This half shell is the outer side of a toy robot's right forearm. It forms the elbow's pivot, holds the hand and carries a round cap over the joint.

Zero is the elbow axis at the seam with the inner half; y runs up the arm and z outward. The upper arm ends in a knuckle of 17.3 mm radius, about 16 wide across z = 0, with a 7.1 mm bore. A notch in it, open from about 12 mm out, lets a 4.6 mm wide stop swing through 60°. On the inner side a friction ring is clamped, and a screw from there must find its thread at z = −9. A second screw comes through the inner half at x = 0, y = −60, and its boss must begin at z = 4. That half's rim is stepped 1.8 deep, from 1 mm under the skin inward, to take a tongue.

The hand's stub enters at y = −93. It is 36 wide, reaches from z = −14 to 11, and ends at y = −85. Two tabs on it need an end wall 2.2 thick to hook behind. The cap is 33 mm across, with a 30 mm bore, over the elbow.

A child pulls the hand with 90 N, or bends it against the stop, which then sees up to 900 N over both halves. We make 60,000 a year.

The elbow decides this piece. Its pivot is a 6.5 mm post moulded into the outer cheek. It crosses the whole knuckle and ends at z = −9, where the screw from the inner side clamps it. Four ribs at its root give the knuckle a face to rub on.

The elbow's stop is a tooth that starts 12 mm from the axis and points down at 30° from the arm's line, midway in the 60° swing. A cross wall just outside the knuckle backs it, and it also joins the cheek. The 900 N over both halves gives about 900 / (4.5 × 16) = 12.5 MPa in shear; bending at its root is still to be tested.

At the wrist, the end wall is 2.2 mm thick for the hand's tabs, and two ribs at y = −84.7 stop the stub 0.3 mm from its end. A second screw boss at y = −60 closes the limb. A ring on the outer face locates the cap.

It is injection moulded in ABS, with a tongue along the seam.

The model, in FreeCAD:

```python
"""Right forearm outer.

It is drawn with z outward and mirrored at the end: in the result z runs inward, so that this half lies below z = 0 and its pivot ends at z = +9.
"""

import math
import FreeCAD as App
import Part
from FreeCAD import Vector

WALL, DRAFT, RIB_DRAFT, RIB_T = 2.2, 1, 0.6, 1.4
SHUT_LEAN = 3.5
LIP, LIP_H = 1, 1.6  # the outer lip of a seam, and the height of the tongue behind it
PILOT_D = 2.2
BOSS_D = 5.5
FOREARM = 93
BEND = 60
PIVOT_D = 6.5
ELBOW_RING = (7, 2, 0.4)
BARREL_R, BARREL_HALF, KNUCKLE_HALF = 17.5, 24.5, 8
ELBOW_TOOTH = (12, 2.3)  # the stop: its inner end from the axis, and its half width
FOREARM_ROWS = [(-FOREARM, 19.5, 22, 0.7), (-79, 25.5, 24, 0.6), (-75, 28, 26, 0.55), (-55, 29.5, 26.5, 0.45), (-35, 28, 24.5, 0.45),
                (-17, 24, 19, 0.55), (-5, 23, 12.5, 0.7)]  # along, half width, half depth, fullness
FOREARM_PANEL, FOREARM_SCREW = [(20, -73, 3), (15, -50, 20), (4, -36, 4)], (0, -60, 4, 22)
CAP_D = 33
CAP_RING = 2
PALM_Z, PALM_HALF, PALM_ROUND = -8, 18, (9, 5.5)  # the hand's parting plane, from the forearm's
PALM = [(-28, 16, 4), (-20, 19, 6), (-8, 19, 6), (8, 19, 6)]  # along from the wrist, back and palm side

ORIGIN, X_AXIS, Z_AXIS = Vector(0, 0, 0), Vector(1, 0, 0), Vector(0, 0, 1)


def tan(degrees):
    return math.tan(math.radians(degrees))


def both_sides(half):
    """A list of points from the middle line outward, completed by its mirror image."""
    return [(-p[0], *p[1:]) for p in half[::-1] if p[0]] + list(half)


def oblong(x0, x1, y0, y1, radius=0):
    return [(x0, y0, radius), (x1, y0, radius), (x1, y1, radius), (x0, y1, radius)]


def outline(points, inset=0, z=0):
    """A closed line through corners (x, y) or (x, y, radius), moved inward by inset."""
    corners = [Vector(p[0], p[1], z) for p in points]
    hand = math.copysign(1, sum(a.cross(b).z for a, b in zip(corners, corners[1:] + corners[:1])))
    bends = []
    for k, corner in enumerate(corners):
        come = (corner - corners[k - 1]).normalize()
        go = (corners[(k + 1) % len(corners)] - corner).normalize()
        corner = corner + Vector(0, 0, hand).cross(come + go) * (inset / (1 + come.dot(go)))
        if len(points[k]) < 3 or not points[k][2]:
            bends.append([corner])
            continue
        radius = max(points[k][2] - inset * math.copysign(1, hand * come.cross(go).z), 0.3)
        half = math.acos(come.dot(go)) / 2
        crown = corner + (go - come).normalize() * (radius * (1 / math.cos(half) - 1))
        bends.append([corner - come * (radius * math.tan(half)), crown, corner + go * (radius * math.tan(half))])
    edges = []
    for bend, following in zip(bends, bends[1:] + bends[:1]):
        if len(bend) == 3:
            edges.append(Part.Arc(*bend).toShape())
        if (following[0] - bend[-1]).Length > 1e-6:
            edges.append(Part.makeLine(bend[-1], following[0]))
    return Part.Wire(edges)


def prism(points, z0, z1, draft=DRAFT, inset=0):
    """An outline at z0, extruded to z1 and narrowing by the draft (widening, if that is negative)."""
    if not draft:
        return Part.Face(outline(points, inset, z0)).extrude(Vector(0, 0, z1 - z0))
    return Part.makeLoft([outline(points, inset, z0), outline(points, inset + abs(z1 - z0) * tan(draft), z1)], True, True)


def post(x, y, d, z0, z1, draft):
    """A round post or hole, d across at z0, narrowing toward z1 by the draft (widening, if that is negative)."""
    at, high = Vector(x, y, z0), abs(z1 - z0)
    cone = Part.makeCone(d / 2, d / 2 - high * tan(draft), high, at, Vector(0, 0, math.copysign(1, z1 - z0)))
    return cone.rotated(at, Z_AXIS, 53)


def rib(x0, x1, y0, y1, tip, root):
    """A rib that has these sizes at its tip and thickens toward its root."""
    return prism(oblong(x0, x1, y0, y1), tip, root, -RIB_DRAFT)


def flowing(rows, count, lead):
    """Rows of numbers on curves through the given rows that never overshoot them, spaced along the leading columns and closer at the ends."""
    steps = [math.hypot(b[0] - a[0], max(abs(b[i] - a[i]) for i in lead)) for a, b in zip(rows, rows[1:])]
    rates = [[(v - u) / h for u, v in zip(a, b)] for a, b, h in zip(rows, rows[1:], steps)]
    slopes = [rates[0], *([2 * p * q / (p + q) if p * q > 0 else 0 for p, q in zip(a, b)] for a, b in zip(rates, rates[1:])), rates[-1]]
    run, out = [sum(steps[:k]) for k in range(len(steps) + 1)], []
    for i in range(count):
        share = i / (count - 1)
        along = run[-1] * (share - 0.12 * math.sin(2 * math.pi * share))
        k = min(sum(v <= along for v in run), len(steps)) - 1
        t, h = (along - run[k]) / steps[k], steps[k]
        out.append([(1 + 2 * t) * (1 - t) ** 2 * a + t * (1 - t) ** 2 * h * p + t * t * (3 - 2 * t) * b + t * t * (t - 1) * h * q
                    for a, b, p, q in zip(rows[k], rows[k + 1], slopes[k], slopes[k + 1])])
    return out


def sunk(table, level, wall):
    """The corners (as complex numbers, clockwise) of a section at this level, one wall under the skin that the table gives."""
    levels = [row[0] for row in table]

    def skin(at):
        k = max(min(sum(v <= at for v in levels), len(table) - 1), 1)
        t = min(max((at - levels[k - 1]) / (levels[k] - levels[k - 1]), 0), 1)
        row = [a + t * (b - a) for a, b in zip(table[k - 1][1:], table[k][1:])]
        return [complex(*row[i:i + 2]) for i in range(0, len(row), 2)]

    here = skin(level)
    near = [(skin(level + wall * math.sin(a)), wall * math.cos(a)) for a in (math.pi * k / 32 for k in range(-16, 17))]
    out = []
    for k, corner in enumerate(here):
        sides = [here[j + 1] - here[j] for j in (k - 1, k) if 0 <= j < len(here) - 1]
        inward = [-1j * s / abs(s) for s in sides]
        depth = [max(((other[k] - corner) / n).real + rest for other, rest in near) for n in inward]
        if len(sides) == 1:
            out.append(corner + depth[0] / inward[0].real)
            continue
        middle = sum(inward) / abs(sum(inward))
        turn = inward[0] / middle
        out.append(corner + middle * complex(sum(depth) / 2 / turn.real, (depth[0] - depth[1]) / 2 * turn.imag / (turn.imag ** 2 + 0.03)))
    return out


def section(corners, rounds):
    """The line through a section's corners, which are rounded over these lengths, or as far as the sides allow."""
    count, edges, ends = len(corners), [], []
    for k, corner in enumerate(corners):
        reach = [(corners[j] - corner).normalize() * min(rounds[k], 0.94 * (corners[j] - corner).Length * rounds[k] / (rounds[k] + rounds[j]))
                 if rounds[k] else Vector() for j in (k - 1, (k + 1) % count)]
        ends.append((corner + reach[0], corner + reach[0] * 0.45, corner + reach[1] * 0.45, corner + reach[1]))
    for k, bend in enumerate(ends):
        if rounds[k]:
            curve = Part.BezierCurve()
            curve.setPoles(list(bend))
            edges.append(curve.toShape())
        if k < count - 1:
            edges.append(Part.makeLine(bend[-1], ends[k + 1][0]))
    return Part.Wire(edges)


def body(rows, rounds, wall=0, creases=()):
    """A sculpted solid lofted through rows (level, corners); with wall, the room in it. It flows, but for creases at the levels named.
    It runs along Y, and its corners (x, height) go over from the parting plane and back to it.
    """
    rows = [[level, *(v for corner in corners for v in corner)] for level, corners in rows]
    breaks = [0, *(k for k, row in enumerate(rows) if row[0] in creases), len(rows) - 1]
    runs = [rows[a:b + 1] for a, b in zip(breaks, breaks[1:])]
    lead = (1, -2)
    table = [rows[0], *(row for run in runs for row in flowing(run, 121, lead)[1:])]
    low, high = rows[0][0], rows[-1][0]
    rounds = [r and max(r - wall / 2, 0.6) for r in (0, *rounds, 0)]
    faces, sections = [], []
    for run in runs:
        a, b, first = run[0][0], run[-1][0], len(sections)
        start, end = a + wall * (a == low), b - wall * (b == high)
        for row in flowing(run, 2 if len(run) == 2 else 2 * len(run) + 1, lead):
            level = start + (row[0] - a) * (end - start) / (b - a)
            corners = sunk(table, level, wall) if wall else [complex(*row[i:i + 2]) for i in range(1, len(row), 2)]
            lean = tan(DRAFT) * (2 * (level - low) / (high - low) - 1)  # draft on the end faces
            sections.append([Vector(c.real, level - lean * c.imag, c.imag) for c in corners])
        faces += Part.makeLoft([section(corners, rounds) for corners in sections[first:]], False, len(run) == 2, False, 8).Faces
    for corners in (sections[0], sections[-1]):
        faces.append(Part.Face(Part.Wire(section(corners, rounds).Edges + [Part.makeLine(corners[-1], corners[0])])))
    parting = [e for face in faces for e in face.Edges if all(abs(v.Z) < 1e-4 for v in e.Vertexes)]
    faces.append(Part.Face(Part.Wire(Part.sortEdges(parting)[0])))
    skin = Part.makeCompound(faces)
    skin.sewShape()
    return Part.Solid(skin.Shells[0])


def lathed(x, y, points):
    """A turned feature that stands at x, y, from corners (radius, height[, corner radius])."""
    face = Part.Face(outline(points)).rotated(ORIGIN, X_AXIS, 90)
    solid = Part.Solid(face.revolve(ORIGIN, Z_AXIS, 360))
    return solid.rotated(ORIGIN, Z_AXIS, 53).translated(Vector(x, y, 0))


def boss(x, y, seat, depth):
    return post(x, y, BOSS_D, seat, seat + depth + 14, -RIB_DRAFT)


def pilot(x, y, seat, depth):
    r = PILOT_D / 2
    return lathed(x, y, [(0, seat), (r + 0.3, seat), (r, seat + 0.3), (r - depth * tan(RIB_DRAFT), seat + depth), (0, seat + depth)])


def room(fittings):
    """The hollow of a half shell, less the bosses and ribs that stand in it."""
    limb, barrel = forearm_form(WALL)
    return limb.fuse(barrel).cut(fittings)


def seam_band(outer, inner, reach):
    """A band along the seam, between two depths under the skin."""
    def rim(wall):
        return [face for face in forearm_limb(wall).Faces if abs(face.CenterOfMass.z) < 1e-4][0]

    return [face.extrude(Vector(0, 0, reach)) for face in rim(outer).cut(rim(inner)).Faces]


def tongue(play=0.15):
    return seam_band(LIP + play, WALL - play * 2 / 3, -LIP_H)


def forearm_limb(wall=0):
    rows = [(y, [(-d, 0), (0.8 - d, full * w), (-full * d, w), (full * d, w), (d - 0.8, full * w), (d, 0)]) for y, w, d, full in FOREARM_ROWS]
    return body(rows, (14, 14, 14, 14), wall, [FOREARM_ROWS[1][0], FOREARM_ROWS[2][0]])


def forearm_form(wall=0):
    r, high = BARREL_R - wall, BARREL_HALF - wall
    return [forearm_limb(wall), lathed(0, 0, [(0, 0), (r, 0), (r - BARREL_HALF * tan(DRAFT), high, 0.5), (0, high)])]


ELBOW_FLOOR = 0.6 - KNUCKLE_HALF - ELBOW_RING[1] + ELBOW_RING[2]


def pivot_boss(tip, thrust, root, reach):
    """The pivot of a friction joint, with four ribs that the eye bears on."""
    return [post(0, 0, PIVOT_D, tip, root, -RIB_DRAFT), rib(-reach, reach, -0.7, 0.7, thrust, root), rib(-0.7, 0.7, -reach, reach, thrust, root)]


def forearm_openings():
    """Room for the upper arm's knuckle between the cheeks, and the wrist."""
    back, palm = PALM[-1][1:]
    half = [(PALM_HALF - 0.6, PALM_Z + back, PALM_ROUND[0]), (PALM_HALF + 0.45, 0), (PALM_HALF - 0.35, PALM_Z - palm, PALM_ROUND[1])]
    shape = both_sides(half)
    knuckle = [post(0, 0, 2 * (BARREL_R + 0.3 + KNUCKLE_HALF * tan(SHUT_LEAN)), 0, k * (KNUCKLE_HALF + 0.3), SHUT_LEAN) for k in (1, -1)]
    return [*knuckle, prism(shape, FOREARM - 4, FOREARM + 3, 0, -0.2).rotated(ORIGIN, X_AXIS, 90)]


def cap_ring(x, y, face, d=CAP_D):
    """The ring that a cap is cemented on."""
    r = d / 2 - 1.55
    return lathed(x, y, [(r - 1.3, face - 0.5), (r, face - 0.5), (r, face + CAP_RING - 0.4), (r - 0.3, face + CAP_RING), (r - 1.2, face + CAP_RING)])


def forearm_half(fittings):
    stop = -FOREARM + PALM[-1][0] + 0.3  # the hand's stub ends against these ribs
    start, width = ELBOW_TOOTH[0], ELBOW_TOOTH[1] - KNUCKLE_HALF * tan(RIB_DRAFT)
    tooth = rib(start, BARREL_R + 4.6, -width, width, 0, 30).rotated(ORIGIN, Z_AXIS, BEND / 2 - 90)  # stops the elbow in the knuckle's notch
    bulkhead = rib(-25, 25, -BARREL_R - 2.9, -BARREL_R - 1, 0, 30)  # carries the tooth
    limb, barrel = forearm_form()
    half = limb.fuse(barrel)
    half = half.fuse(limb.translated(Vector(0, 0, 0.9)).common(prism(both_sides(FOREARM_PANEL), 15, 35)))
    half = half.cut(room([*fittings, tooth, bulkhead, *(rib(k * 12, k * 25, stop, stop + RIB_T, 0, 30) for k in (1, -1))]))
    half = half.fuse(tongue())
    half = half.fuse(cap_ring(0, 0, BARREL_HALF))
    return half.cut([opening.cut(tooth) for opening in forearm_openings()])


def make_left_forearm_outer():
    arm = forearm_half([boss(*FOREARM_SCREW)])
    arm = arm.fuse(pivot_boss(ELBOW_FLOOR, KNUCKLE_HALF - 0.45, BARREL_HALF - 1, 7.5))
    arm = arm.cut([pilot(*FOREARM_SCREW), pilot(0, 0, ELBOW_FLOOR, 22), post(0, 0, 3.6, BARREL_HALF, BARREL_HALF - 9.5, DRAFT)])
    return arm.removeSplitter()


piece = make_left_forearm_outer()

result = piece.mirror(ORIGIN, Z_AXIS)
Part.show(result)
```
